A glazed cabinet's door is held shut by a flat steel bolt, 29 mm wide and 3 mm thick, that slides 14 mm sideways across the door's 40 mm wide upright profile; this part guides the bolt. Taking the middle of the profile's front face as datum, the bolt lies on that face, a 3 x 8 mm pin stands in the bolt's slot at the datum to end the throw, and a press-in ball plunger, 6 mm in diameter and 7 mm long, sits 8 mm above the pin and snaps into the bolt's holes with 7 to 13 N. The profile has a vertical slot that takes M5 nuts at any height, a hand can pull outward with 200 N on the bolt's grip, up to 60 mm beside the datum, and 50 are needed a year for use in room air.

The bolt needs a straight channel, and the pin and plunger need solid metal above it, so I mill the saddle from 6061 aluminium. The channel is 29.4 x 3.3 mm, which leaves the bolt 0.4 mm in width and 0.3 mm in thickness.

Over it stands a boss 12 mm high. That leaves 8.7 mm of metal: the plunger's seat takes 7 mm and the pin's hole 5 mm, so neither breaks through. The pin's hole is slightly undersized, 2.98 mm, for a press fit. The plunger's seat is 6 H7, the usual hole for such a plunger. A seat of 5.9 mm would be 0.1 mm under the plunger's body, about four times the most that a heavy press fit of this size has, and would squeeze the thin body onto its ball.

Two ears, 5 mm thick, take M5 screws 23.5 mm above and below the middle, where their heads clear the 35 mm long boss. The grip is a lever, with the bolt's tail on the profile's far edge, so 200 N there presses the boss outward with about 470 N. That bends it by about 5,500 N mm beside the pin's hole, about 18 MPa. The saddle is 28 mm wide and stays inside the profile's edges.

CAD program (FreeCAD, mm):

```python
"""Latch saddle. The origin is the middle of the profile's front face; z stands out from that face, and y points up the profile."""

import FreeCAD as App
import Part
from FreeCAD import Vector

Z = Vector(0, 0, 1)
PITCH = {3: 0.5, 4: 0.7, 5: 0.8, 6: 1, 8: 1.25, 12: 1.75}
CLEAR = {3: 3.4, 4: 4.5, 5: 5.5, 6: 6.6, 8: 9}


def hole(kind, start, along, d, depth, **more):
    """A hole of kind drill, tap, ream, bore or seat (flat-bottomed). more: through, pitch, sink."""
    if kind in ("ream", "bore"):
        more["sink"] = d + 0.6  # lead-in
    if kind == "tap":
        more["pitch"] = more.get("pitch") or PITCH[d]
    return dict(kind=kind, at=Vector(start), along=Vector(along), d=d, depth=depth, **more)


def both(size):
    return (-size, size)


SADDLE_W, SADDLE_H, SADDLE_T, SADDLE_EAR, SADDLE_BOSS, SADDLE_SCREW = 28, 62, 12, 5, 35, 23.5
BOLT_W = 29
BOLT_T = 3
BOLT_PIN = 3
BOLT_WAY = (BOLT_W + 0.4, BOLT_T + 0.3)
DETENT_Y = 8
DETENT_D = 6
DETENT_L = 7
SADDLE_HOLES = [hole("drill", (0, y, 0), Z, CLEAR[5], SADDLE_EAR, through=True) for y in both(SADDLE_SCREW)] + [hole("ream", (0, 0, BOLT_WAY[1]), Z, BOLT_PIN - 0.02, 5)]
SADDLE_HOLES += [hole("seat", (0, DETENT_Y, BOLT_WAY[1]), Z, DETENT_D, DETENT_L)]  # 6 H7, for the press-in plunger


def block(xs, ys, zs):
    return Part.makeBox(xs[1] - xs[0], ys[1] - ys[0], zs[1] - zs[0], Vector(xs[0], ys[0], zs[0]))


def pilot(h):
    """Diameter and full depth of the drill that goes before a tap or reamer."""
    if h["kind"] == "tap":
        return round((h["d"] - h["pitch"]) * 10 + 0.01) / 10, h["depth"] + 3 * h["pitch"]
    if h["kind"] == "ream":
        return round(h["d"] - 0.2, 1), h["depth"] + 1
    return h["d"], h["depth"]


def cut_holes(shape, holes):
    for h in holes:
        start, along = h["at"], h["along"]
        shape = shape.cut(Part.makeCylinder(h["d"] / 2, h["depth"], start, along))
        if "sink" in h:
            shape = shape.cut(Part.makeCone(h["sink"] / 2, h["d"] / 2, (h["sink"] - h["d"]) / 2, start, along))
        if h["kind"] in ("drill", "tap", "ream") and not h.get("through"):
            d, depth = pilot(h)
            shape = shape.cut(Part.makeCylinder(d / 2, depth, start, along))
            shape = shape.cut(Part.makeCone(d / 2, 0, 0.3 * d, start + along * depth, along))
    return shape


saddle = block(both(SADDLE_W / 2), both(SADDLE_H / 2), (0, SADDLE_EAR))
saddle = saddle.makeFillet(2, [e for e in saddle.Edges if e.BoundBox.ZLength > SADDLE_EAR / 2])
saddle = saddle.fuse(block(both(SADDLE_W / 2), both(SADDLE_BOSS / 2), (0, SADDLE_T))).removeSplitter()
saddle = saddle.cut(block(both(SADDLE_W), both(BOLT_WAY[0] / 2), (0, BOLT_WAY[1])))
saddle = cut_holes(saddle, SADDLE_HOLES)

result = saddle.removeSplitter()
Part.show(result)
```
